On the back of a garden robot, a control panel with six keys and a display needs a cover against rain and sun that opens by 90 degrees and stays up by itself. Measured from the panel's middle and its front face, the panel is 46 mm high, the keys and display lie between 36 mm on one side and 83 on the other and stand up to 1 mm proud, and a stop button whose edge is at 66 mm on the keys' side must stay free. The hinge line is 26.5 mm up and 3 mm behind the face, with 3 mm pins between pairs of lugs 5.2 mm apart at 46 mm on the keys' side and 94 on the other, the lugs end 5 mm above that line, a 6 mm magnet lies flush in the panel 12.5 mm to the display's side and 3.5 down, and the opening above ends 38 mm up; 2,000 a year.

Sun and rain point to ASA, and the knuckles, rim and magnet's seat to moulding. The plate is 3 mm thick and 156 wide, from 54 mm on the keys' side, which leaves 12 mm to the stop button.

It lies 2 mm off the panel, clear of the keys, on a rim that surrounds keys and display and sheds water. Its lower edge hangs 4 mm below the panel for a fingertip.

The knuckles are 4 mm wide in the 5.2 mm gaps. That leaves 0.6 mm each side, and at one knuckle two spring washers fill these gaps and hold the hatch up by friction. The knuckles' holes are drilled to 3.2 after moulding, to run on the 3 mm pins. The knuckles' sides stand 8 mm deep in the mould and would drag there if they were parallel, so each has 0.6 degrees of draft. The 4 mm holds at the hinge line; at the plate the knuckles are 4.1 mm wide, which still leaves over 0.5 mm each side. The plate reaches 3.5 mm past the hinge line, so at 90 degrees it rests on the lugs, and even then its top stays about 3 mm below the opening's edge.

A magnet in a small boss stops 0.2 mm from the panel's own and keeps the hatch shut.

CAD program (FreeCAD, mm):

```python
"""Hatch, drawn shut. The origin is at the panel's middle, 16 behind its front face; y points up, z outward, and the keys lie towards -x."""

import math
import FreeCAD as App
import Part
from FreeCAD import Vector

DRAFT = 1
RIB_DRAFT = 0.6
MAGNET = (6, 3)
CONSOLE = (212, 46)
CONSOLE_FACE = 16
KEYPAD_HOLES = [(x, y) for x in (-47, 12.5, 90) for y in (-13, 13)]
MIDDLE_SCREWS = KEYPAD_HOLES[2:4]
HATCH_X, HATCH_T, HINGE, HINGE_GAP, LUG_T = (-54, 102), 3, (26.5, 13), 5, 4
KNUCKLE_HOLE = 3.2
KNUCKLES = (HATCH_X[0] + 8, HATCH_X[1] - 8)
CATCH, CATCH_Z = (MIDDLE_SCREWS[0][0], -3.5), CONSOLE_FACE + 0.2  # two magnets keep the hatch shut


def slope(height, angle=DRAFT):
    return abs(height) * math.tan(math.radians(angle))


def post(x, y, root, tip, d, draft=DRAFT):
    """A drafted boss that stands from the height root to the height tip, where it is d across."""
    return Part.makeCone(d / 2 + slope(tip - root, draft), d / 2, abs(tip - root), Vector(x, y, root), Vector(0, 0, tip - root))


def rod(x, y, z0, z1, d):
    return Part.makeCylinder(d / 2, abs(z1 - z0), Vector(x, y, min(z0, z1)))


def rib(a, b, root, tip, t, draft=RIB_DRAFT):
    """A drafted rib from a to b in plan, t thick at its tip."""
    a, b, grow = Vector(*a), Vector(*b), 2 * slope(tip - root, draft)
    length = (b - a).Length
    along = (b - a) * (1 / length)
    across = Vector(-along.y, along.x, 0)
    wires = []
    for z, g in ((root, grow), (tip, 0)):
        m = (a + b) * 0.5 + Vector(0, 0, z)
        u, v = along * ((length + g) / 2), across * ((t + g) / 2)
        wires.append(Part.makePolygon([m - u - v, m + u - v, m + u + v, m - u + v, m - u - v]))
    return Part.makeLoft(wires, True, True)


def rounded(w, h, r, z0, z1, x=0, y=0):
    """A block from z0 up to z1, centred on (x, y), with upright edges of radius r."""
    block = Part.makeBox(w, h, z1 - z0, Vector(x - w / 2, y - h / 2, z0))
    return block.makeFillet(r, [e for e in block.Edges if e.BoundBox.ZLength > 1])


def hinge_hole(x0, x1, d):
    return Part.makeCylinder(d / 2, x1 - x0, Vector(x0, *HINGE), Vector(1, 0, 0))


def hatch_blank():
    (hy, hz), width, middle = HINGE, HATCH_X[1] - HATCH_X[0], sum(HATCH_X) / 2
    under, low = hz + HINGE_GAP, -CONSOLE[1] / 2 - 4
    top = under + HATCH_T
    plate = rounded(width, hy + 3.5 - low, 1, under, top, middle, (hy + 3.5 + low) / 2)
    plate = plate.makeFillet(0.8, [e for e in plate.Edges if e.CenterOfMass.z > top - 0.01])
    rim = rounded(width - 2, CONSOLE[1] - 5, 4, CONSOLE_FACE, under, middle)
    rim = rim.cut(rounded(width - 5.6, CONSOLE[1] - 8.6, 2.2, CONSOLE_FACE, under, middle))
    parts = [rim, post(*CATCH, under, CATCH_Z, MAGNET[0] + 3)]
    for x in KNUCKLES:
        eye = [(hy - 3.2, under), (hy - 3.1, hz - 3.1), (hy + 3.1, hz - 3.1), (hy + 3.2, under)]
        # the eye's sides are drafted, and LUG_T apart at the hinge line
        outline = Part.makePolygon([Vector(x - LUG_T, y, z) for y, z in eye + eye[:1]])
        lug = Part.Face(outline).extrude(Vector(2 * LUG_T, 0, 0))
        lug = lug.makeFillet(3, [e for e in lug.Edges if e.BoundBox.XLength > LUG_T and e.CenterOfMass.z < hz])
        parts.append(lug.common(rib((x, 0), (x, CONSOLE[1]), under, hz - 3.1, LUG_T - 2 * slope(3.1, RIB_DRAFT))))
        parts.append(rib((x, 3.5 - CONSOLE[1] / 2), (x, hy - 2), under, CONSOLE_FACE + 0.1, 1.8))
    blank = plate.multiFuse(parts).removeSplitter()
    return blank.cut(rod(*CATCH, CATCH_Z, CATCH_Z + MAGNET[1], MAGNET[0] + 0.1))


result = hatch_blank().cut([hinge_hole(x - LUG_T, x + LUG_T, KNUCKLE_HOLE) for x in KNUCKLES])
Part.show(result)
```
